Design the iron core that holds the winding of a two-pole, three-phase spindle motor.

- Supply: 127 V a phase at 400 Hz; torque 0.88 N m.
- Winding: 57 turns a phase, each of two 0.63 mm enamelled wires, laid in 0.25 mm folded film.
- Rotor: 31.4 mm across, 90 mm long, in bearings on the same axis.
- Housing: aluminium, 58 mm bore, heated for assembly and water-cooled in use. The core's rear face stops on a shoulder of 54 mm bore.
- Axial room for the core: 91 mm forward from that shoulder.
- The core must stay tight when the housing is warm.
- 5,000 a year.

At 400 Hz thin sheet keeps the iron loss down, so the core is stamped from 0.35 mm M270-35A and interlocked. The volume pays for the die.

Eighteen slots give three per pole and phase, and 19 conductors a slot make the 57 turns. The copper fills about 36% of the slot, leaving room for film and insertion. Teeth are parallel at 1.9 mm. Slot floors are rounded at 1 mm for the folded film.

The flux is 127 / (4.44 x 400 x 57 x 0.96) = 1.31 mWb. With a length of 90 mm and a yoke at least 5.6 mm deep, that gives about 1.3 T.

The bore is 32 mm, for a 0.3 mm air gap. The outside is 58.08 mm. Aluminium outgrows steel by about 0.0007 mm per kelvin on this diameter, so the 0.08 mm grip lasts for some 115 K of warming.

CAD program (CadQuery, mm):

```python
"""Stator core."""

from math import cos, radians, tan
import cadquery as cq

STATOR_FIT = 0.08
CORE_L = 90
STATOR_D = 58
STATOR_BORE = 32
SLOTS, TOOTH_W, SLOT_TOP, SLOT_FLOOR, SLOT_MOUTH, SLOT_R = 18, 1.9, 16.7, 23.3, 1.8, 1


def slot_half_width(x, inset=0):
    """Half a stator slot's width at x from the axis; the teeth have parallel sides."""
    half = radians(180 / SLOTS)
    return x * tan(half) - (TOOTH_W / 2 + inset) / cos(half)


def slot_body(top, inset=0):
    floor = SLOT_FLOOR - inset
    near, far = slot_half_width(top, inset), slot_half_width(floor, inset)
    return (
        cq.Workplane("XY")
        .polyline([(top, -near), (floor, -far), (floor, far), (top, near)])
        .close()
        .extrude(CORE_L)
        .edges("|Z")
        .edges(">X")
        .fillet(SLOT_R - inset)
    )


stock = 0

mouth = (
    cq.Workplane("XY")
    .center(SLOT_TOP, 0)
    .rect(2 * SLOT_MOUTH, SLOT_MOUTH)
    .extrude(CORE_L)
)
slot = slot_body(SLOT_TOP).union(mouth)
slots = (
    cq.Workplane("XY")
    .polarArray(0, 0, 360, SLOTS)
    .eachpoint(lambda loc: slot.val().moved(loc))
)

core = (
    cq.Workplane("XY")
    .circle((STATOR_D + STATOR_FIT + stock) / 2)
    .circle((STATOR_BORE - stock) / 2)
    .extrude(CORE_L)
    .cut(slots)
)

result = core
```
